Design the back, floor and nose of a roll-out battery case, 120 a year. X runs forwards from its rear face, Z up from the roller tops.

Two side plates, 340 mm apart inside, close it and pass its weight to 19 mm rollers at X = 79, 309, 539 and 769. Four 30 kg batteries stand from X = 73 to 758, in a bay closed by partitions. A charger needs two M5 fixings on the centre line at X = 811 and 957. A grip pocket, 150 x 84 mm and 60 deep, is welded behind the front face, centred at Z = 207. Lids close the top at Z = 256 and, over the nose, at X = 1092, Z = 301. Nothing may pass X = 1190.

On a 40° slope the back presses with 1 kN on two 30 mm rubber buffers, 240 mm apart at Z = 130. The case may be offered slightly low to the rollers. Rain can enter, and hands hold the nose.

Back, floor and nose follow one another, so a single strip of 3 mm S235 makes all three: laser-cut 340 mm wide, then folded five times. There is no seam under the batteries, and the side plates close it with straight welds.

At the tail the floor rises 10 mm over 36 mm. A case that is offered low then climbs on to the first rollers instead of butting against them. The rear wall is flat where the buffers press and ends 2 mm below the lid.

Ahead of the charger the floor turns up at 45° to an upright front face at X = 1137, well inside the limit. That face has a 146 x 80 mm opening, 2 mm smaller all round than the grip pocket, so its rim covers the pocket's edge. Above it the sheet leans back to meet the lid.

Two 10 mm drains lie behind the battery bay and two ahead of it. Clinch nuts take the charger's screws, and the nose's edges are dressed for hands.

The part in build123d (millimetres):

```python
"""Pack shell. Back, floor and nose of the battery case.

The brief's X = 0, the rear face, is x = -259 here, and its Z = 0, the roller tops, is z = 250.
"""

import math
from build123d import *

SIDES = (-1, 1)  # right, left
PLATE = 6
DRAIN_D = 10
PACK_DRAINS = (-207, 530)
SWIVEL_X = -65
RING_SEAT_HALF = 215
BULKHEAD_X = SWIVEL_X - RING_SEAT_HALF
POST_Y = 130
CHARGER = ((625, 0), (130, 230, 70), 146)
CASE_T, CASE_HALF = 3, 170
PACK_ROLLER_D = 19
PACK_ROLLER_Z = 240.5
BUFFER_H = 15
CASE_FLOOR = PACK_ROLLER_Z + PACK_ROLLER_D / 2 + CASE_T
PACK_REAR = BULKHEAD_X + PLATE + BUFFER_H
TAIL_L, TAIL_H = 36, 10  # the case's tail climbs on to the first rollers
LID_Z = 506
NOSE = [(730, CASE_FLOOR), (875, 400), (875, 514), (831, 549)]
GRIP_Z = 457
GRIP_W = 150
GRIP_H = 84
GRIP_DEEP = 60
CLINCH_NUTS = {4: (7.9, 5.4, 2), 5: (8.7, 6.4, 2), 6: (11, 8.7, 4)}  # body, hole, height


def drilled(diameter, places):
    """Cuts holes right through along z."""
    with Locations(*places):
        Cylinder(diameter / 2, 2000, mode=Mode.SUBTRACT)


def folded(thickness, radius, *panels, seam=0.3):
    """Adds a sheet that is folded from one blank. Each panel is given by its corners on the inside of the folds,
    and is bent from the first earlier panel with which it shares an edge; other shared edges stay open as seams."""
    panels = [[Vector(p) for p in panel] for panel in panels]
    middle = sum((p for panel in panels for p in panel), Vector()) / sum(map(len, panels))
    normals = [Face(Wire.make_polygon(panel)).normal_at() for panel in panels]
    normals = [n if n.dot(panel[0] - middle) > 0 else -n for n, panel in zip(normals, panels)]
    flats, folds = list(panels), []

    def set_back(k, a, b, distance):
        inward = normals[k].cross(b - a).normalized()
        inward *= math.copysign(1, sum(inward.dot(p - a) for p in panels[k]))
        kept = []
        for p, q in zip(flats[k], flats[k][1:] + flats[k][:1]):
            u, v = inward.dot(p - a) - distance, inward.dot(q - a) - distance
            kept += [p] * (u > -1e-7) + ([p + (q - p) * (u / (u - v))] if min(u, v) < -1e-7 and max(u, v) > 1e-7 else [])
        flats[k] = kept
        return a + inward * distance

    for k, panel in enumerate(panels):
        shared = [(j, ends) for j in range(k) if len(ends := [p for p in panel if p in panels[j]]) == 2]
        for turn, (j, (a, b)) in enumerate(shared):
            angle = normals[j].get_angle(normals[k])
            distance = seam if turn else radius * math.tan(math.radians(angle / 2))
            starts = set_back(j, a, b, distance), set_back(k, a, b, distance)
            if not turn:
                folds.append((j, k, a, b, angle, starts))
    for flat, normal in zip(flats, normals):
        extrude(Face(Wire.make_polygon(flat)), amount=thickness, dir=normal)
    for j, k, a, b, angle, starts in folds:
        along = (b - a).normalized()
        spans = [[along.dot(p - start) for p in flats[i] if (p - start).cross(along).length < 1e-5] for i, start in zip((j, k), starts)]
        relief = [0.5 * (sum(end in panel for panel in panels) > 2) for end in (a, b)]
        p, q = starts[0] + along * (max(map(min, spans)) + relief[0]), starts[0] + along * (min(map(max, spans)) - relief[1])
        edge = Face(Wire.make_polygon([p, q, q + normals[j] * thickness, p + normals[j] * thickness]))
        add(Solid.revolve(edge, angle, Axis(p - normals[j] * radius, normals[j].cross(normals[k]))))


def strip(profile, half):
    """Panels of a strip that follows a profile of (x, z) and is 2 x half wide."""
    return [[(a[0], -half, a[1]), (b[0], -half, b[1]), (b[0], half, b[1]), (a[0], half, a[1])] for a, b in zip(profile, profile[1:])]


def unit_screws(unit):
    (x, y), _, span = unit
    return [(x + s * span / 2, y) for s in SIDES]


PACK_TOP = LID_Z - 2
GRIP = Plane((NOSE[1][0] - GRIP_DEEP, 0, GRIP_Z), x_dir=(0, 1, 0), z_dir=(1, 0, 0))  # the floor of the grip pocket

back = PACK_REAR + CASE_T
with BuildPart() as shell:
    folded(CASE_T, CASE_T, *strip([(back, PACK_TOP), (back, CASE_FLOOR + TAIL_H), (back + TAIL_L, CASE_FLOOR), *NOSE[:3], (NOSE[3][0] + 2, NOSE[3][1] - 2)], CASE_HALF))
    drilled(CLINCH_NUTS[5][1], unit_screws(CHARGER))
    drilled(DRAIN_D, [(x, s * POST_Y) for x in PACK_DRAINS for s in SIDES])
    with BuildSketch(GRIP.offset(GRIP_DEEP)):
        RectangleRounded(GRIP_W - 4, GRIP_H - 4, 6)
    extrude(amount=CASE_T, mode=Mode.SUBTRACT)

result = shell.part
```
